Your part guides a polished stainless rod, 28.5 mm in diameter, where it leaves an actuator's tube. The tube's mouth is bored to 48 mm and is 18 mm deep from a step (the datum) to a retaining washer. The rod slides at up to 15 mm/s, a quarter of the time, and presses sideways with up to 250 N. It must not bind at 65 °C, and play should be small, because the rod's far end magnifies it.

The part also seats two seals at the washer end: a rod wiper with a 38.1 mm rim, 4 mm thick, and an O-ring 45.5 × 1.5 mm that seals against the tube. Wet, dusty surroundings; 20,000 a year.

Acetal slides on polished steel with little grease and moulds both seal seats in one shot. Over 13 mm of bore, 250 N is only 0.7 MPa.

Fit is the harder part. A 3 mm land of 48.08 mm presses into the tube; behind it the outside tapers away with its draft. The press closes the bore by about 0.08 mm and heat by another 0.1 mm, so the bore is 28.8 mm and still has play at 65 °C. Moulding alone won't hold that, so land and bore are turned in one chucking.

Eight pockets, 11.5 mm deep from behind, keep the walls behind the seals near 2.5 mm, so they don't sink. The rim round the wiper isn't cored: it is 3.8 mm thick at the O-ring's neck and 5 mm under the land, and can sink or hold voids. So the mould is gated at the land, where turning takes the mark off, and pressure is held until the gate freezes; the first mouldings are cut open there and both seal seats measured. At the front lie a 38.1 mm recess for the wiper and a 45.6 mm neck, 2.1 mm long, which squeezes the O-ring by 20 per cent.

The model, in CadQuery:

```python
"""Rod guide. Tight in the tube and bored straight: with the flange at the rod's inner end, which slides in the tube, it holds the rod's far end within 1.1 mm at full stroke, 1.5 in the widest tube."""

import math
import cadquery as cq

DRAFT = 1
CHAMFER = 0.5
GROOVE_DEPTH = 1.2
GROOVE_W = 2.1
ROD_D = 28.5
MOUTH_D = 48
GUIDE_L = 18
GUIDE_PLAY = 0.3
GUIDE_WALL = 2.5
GUIDE_RIBS = 8
GUIDE_RIB = 1.5
GUIDE_TIGHT, GUIDE_LAND = 0.08, 3  # the bore closes by as much, and by 0.1 more at 65 C
WIPER_D = 38.1
WIPER_T = 4


def tan(degrees):
    return math.tan(math.radians(degrees))


def polar(r, degrees):
    return r * math.cos(math.radians(degrees)), r * math.sin(math.radians(degrees))


def cornered(points):
    """Corners (diameter, z) or (diameter, z, chamfer) as plain corners."""
    plain = []
    for k, (d, z, *size) in enumerate(points):
        for other in (points[k - 1], points[(k + 1) % len(points)]) if size else ():
            share = size[0] / math.hypot((other[0] - d) / 2, other[1] - z)
            plain.append((d + (other[0] - d) * share, z + (other[1] - z) * share))
        if not size:
            plain.append((d, z))
    return plain


def half_section(*points):
    """The half section of a round piece, through corners (diameter, z) or (diameter, z, chamfer)."""
    return cq.Workplane("XZ").polyline([(d / 2, z) for d, z in cornered(points)]).close()


def ring_pocket(inside, outside, count, web, depth, draft):
    """One of count pockets between two rings and their ribs, up from z = 0, about +X."""
    def outline(inset):
        def arc(d):
            half = 180 / count - math.degrees(math.asin((web + 2 * inset) / d))
            return [polar(d / 2, k * half) for k in (-1, 0, 1)]

        inner, outer = arc(inside + 2 * inset), arc(outside - 2 * inset)
        return (
            cq.Sketch()
            .arc(*inner)
            .segment(inner[2], outer[2])
            .arc(*reversed(outer))
            .segment(outer[0], inner[0])
            .assemble()
            .vertices()
            .fillet((outside - inside) / 7 - inset)
            .reset()
        )

    top = outline(depth * tan(draft)).moved(cq.Location(cq.Vector(0, 0, depth)))
    return cq.Workplane("XY").placeSketch(outline(0), top).loft(ruled=True)


lean = 2 * tan(DRAFT)
bore, outside, floor, step = ROD_D + GUIDE_PLAY, MOUTH_D + GUIDE_TIGHT, GUIDE_L - WIPER_T, GUIDE_L - GROOVE_W
neck, land, mouth = MOUTH_D - 2 * GROOVE_DEPTH, step - GUIDE_LAND, bore + 4 * CHAMFER

guide = half_section(
    (bore, (mouth - bore) / 2),
    (mouth, 0),
    (outside - land * lean, 0, CHAMFER),
    (outside, land),
    (outside, step),
    (neck, step),
    (neck, GUIDE_L),
    (WIPER_D + WIPER_T * lean, GUIDE_L),
    (WIPER_D, floor),
    (bore, floor),
).revolve(360, (0, 0, 0), (0, 1, 0))

pocket = ring_pocket(bore + 2 * GUIDE_WALL - 0.4, outside - 2 * GUIDE_WALL, GUIDE_RIBS, GUIDE_RIB, floor - GUIDE_WALL, 1)
for k in range(GUIDE_RIBS):
    guide = guide.cut(pocket.rotate((0, 0, 0), (0, 0, 1), k * 360 / GUIDE_RIBS))

result = guide
```
